Mechanics reach a valve and a sensor through a hand hole in a robot's flat deck, one hole on each side of the centre line. This part covers the hole and fills the deck between its neighbours. Both sides mirror each other; 120 are needed a year.

Datum: x from the centre line, y forward from the rear panel's front edge, in mm.
- Hand hole: x 147 to 250, y 303 to 371.
- M8 screws go through part and deck at (200, 287) and (200, 387).
- Inner neighbour: a sloping cover whose foot runs from x = 152 at y = 0 to x = 137 at y = 206, then straight on to y = 419.
- Front neighbour: a hatch edge at y = 425.
- The deck bends down at x = 275.
- Rain, spray and soot; bare hands lift it.

Since the deck beneath is flat and carries it, a flat sheet does: 2 mm DC01, laser-cut and painted. With no fold and no countersink it has no upper or lower side, so the same piece turned over serves the other side of the robot.

Its outline has five corners. The inner edge follows the sloping cover about 1 mm off, from x = 153 to 138, then runs straight. The front edge stops 1 mm short of the hatch, and the rear edge 0.3 mm short of the rear panel. The outer edge, at x = 262, stays on the flat of the deck, 13 mm from its bend.

Two 9 mm holes take the M8 screws, one on each side of the hand hole. Both rims of the outline are broken by 0.3 mm, because either can face the mechanic's hands. That alone would leave four of the corners as sharp, nearly square points, which can cut a bare hand, so all five are rounded to a radius of 3 mm.

CAD program (FreeCAD, mm):

```python
"""Side panel. Its y = 0 lies 247 mm forward of the brief's, which is at the rear panel's front edge."""

import math

import FreeCAD as App
import Part
from FreeCAD import Vector

SIDES = (1, -1)  # right, left
CLEAR = {3: 3.4, 4: 4.5, 5: 5.5, 6: 6.6, 8: 9, 10: 11, 12: 13.5, 16: 18, 20: 21}
SKIN, SEAM = 2, 0.3
EDGE_BREAK = 0.3  # chamfer on the cut edges that a hand meets, dressed at the bench
PANEL_X = 262
PANEL_FRONT = -247
SPINE_X = 135
SPINE_SPREAD = 17
PLINTH_X = 114
PLINTH_REAR = -40
PLINTH_SPREAD = 23
HATCH_REAR = 178
DECK_POSTS = [(s * x, y) for s in SIDES for x, y in ((200, 40), (200, 140), (90, 652))]


def outline(points, radius=0):
    """A closed sketch through points; a radius, if given, rounds its corners."""
    corners = [Vector(x, y, 0) for x, y in points]
    if not radius:
        return Part.Face(Part.makePolygon([*corners, corners[0]]))
    arcs = []
    for i, corner in enumerate(corners):
        back = (corners[i - 1] - corner).normalize()
        ahead = (corners[(i + 1) % len(corners)] - corner).normalize()
        half = back.getAngle(ahead) / 2
        setback = radius / math.tan(half)
        middle = corner + (back + ahead).normalize() * (radius / math.sin(half) - radius)
        arcs.append((corner + back * setback, middle, corner + ahead * setback))
    edges = []
    for i, arc in enumerate(arcs):
        edges.append(Part.Arc(*arc).toShape())
        edges.append(Part.LineSegment(arc[2], arcs[(i + 1) % len(arcs)][0]).toShape())
    return Part.Face(Part.Wire(edges))


def rod(d, length, *places):
    """Cylinders that rise from each place."""
    return [Part.makeCylinder(d / 2, length, Vector(x, y, 0)) for x, y in places]


def break_edges(sheet, edge):
    """Chamfers both rims of a sheet that lies along XY."""
    rims = [e for e in sheet.Edges if e.BoundBox.ZLength < SKIN / 2]
    return sheet.makeChamfer(edge, rims)


edge = EDGE_BREAK

rear, front, inner = PANEL_FRONT + SEAM, HATCH_REAR - 1, PLINTH_X + PLINTH_SPREAD + 1
panel = outline([(SPINE_X + SPINE_SPREAD + 1, rear), (PANEL_X, rear), (PANEL_X, front), (inner, front), (inner, PLINTH_REAR)], 3).extrude(Vector(0, 0, SKIN))  # round corners, for the bare hands that lift it
panel = break_edges(panel, edge)
panel = panel.cut(rod(CLEAR[8], SKIN, *DECK_POSTS[:2]))

result = panel
Part.show(result)
```
